In a small wheel drive, a steel gear must be able to stand still while its shaft turns inside it at up to 110 rpm, as the vehicle is pushed by hand; this part is the bearing between them. Taking the gear's inboard face as zero, the gear is 10 mm wide with a 22.5 mm bore, the ground shaft journal is 19.92 mm across and starts at a shoulder at -0.1 mm, and a ball bearing begins at 12 mm, with an inner ring 22.8 mm across that turns with the shaft and an outer ring from 23.3 mm that does not. When driving, gear and shaft turn together and the teeth press with up to 1,340 N, a spring pushes the gear toward the bearing with 36 N, all runs in grease, and two are needed a year.

Sliding happens only when the gear is unloaded, and the full tooth load comes when nothing slides. A plain phosphor bronze bush is enough: 1,340 N over about 20 × 11.3 mm is 6 MPa.

It is turned and bored from bar in one chucking, and the thrust face is turned afterwards. The outside is 22.54 mm, a press fit in the gear. The bore is 20 mm, for running clearance on the journal.

A flange of 26 × 1.2 mm lies against the gear's outboard face and takes the spring's push. It ends 0.8 mm short of the bearing, so it cannot rub on the fixed outer ring. Only a nose of 22.6 mm reaches further, and it meets the inner ring alone. At 11.9 mm long, the bush keeps 0.1 mm of float at each end.

The model, in FreeCAD:

```python
"""Gear bush. Z runs along the shaft toward the bearing, and the gear's inboard face, the brief's zero, is at z = 9."""

import FreeCAD as App
import Part
from FreeCAD import Vector

BEARING_IN = 21
GEAR_FACE = (9, 19)
GEAR_BORE = 22.5
GEAR_FLOAT = 0.1
GEAR_BUSH = [(20, GEAR_FACE[0], 0.3), (GEAR_BORE + 0.04, GEAR_FACE[0], 0.3), (GEAR_BORE + 0.04, GEAR_FACE[1]), (26, GEAR_FACE[1]), (26, GEAR_FACE[1] + 1.2), (22.6, GEAR_FACE[1] + 1.2), (22.6, BEARING_IN - GEAR_FLOAT),
             (20, BEARING_IN - GEAR_FLOAT, 0.3)]


def section(profile):
    """The corners (radius, z) of a half section, with its chamfers cut."""
    spots, out = [Vector(p[0] / 2, 0, p[1]) for p in profile], []
    for k, (p, spot) in enumerate(zip(profile, spots)):
        out += [spot + (spots[j % len(spots)] - spot).normalize() * p[2] for j in (k - 1, k + 1)] if len(p) > 2 else [spot]
    return out


def spin(profile):
    corners = section(profile)
    half = Part.Face(Part.makePolygon(corners + corners[:1]))
    return half.revolve(Vector(0, 0, 0), Vector(0, 0, 1), 360)


result = spin(GEAR_BUSH)
Part.show(result)
```
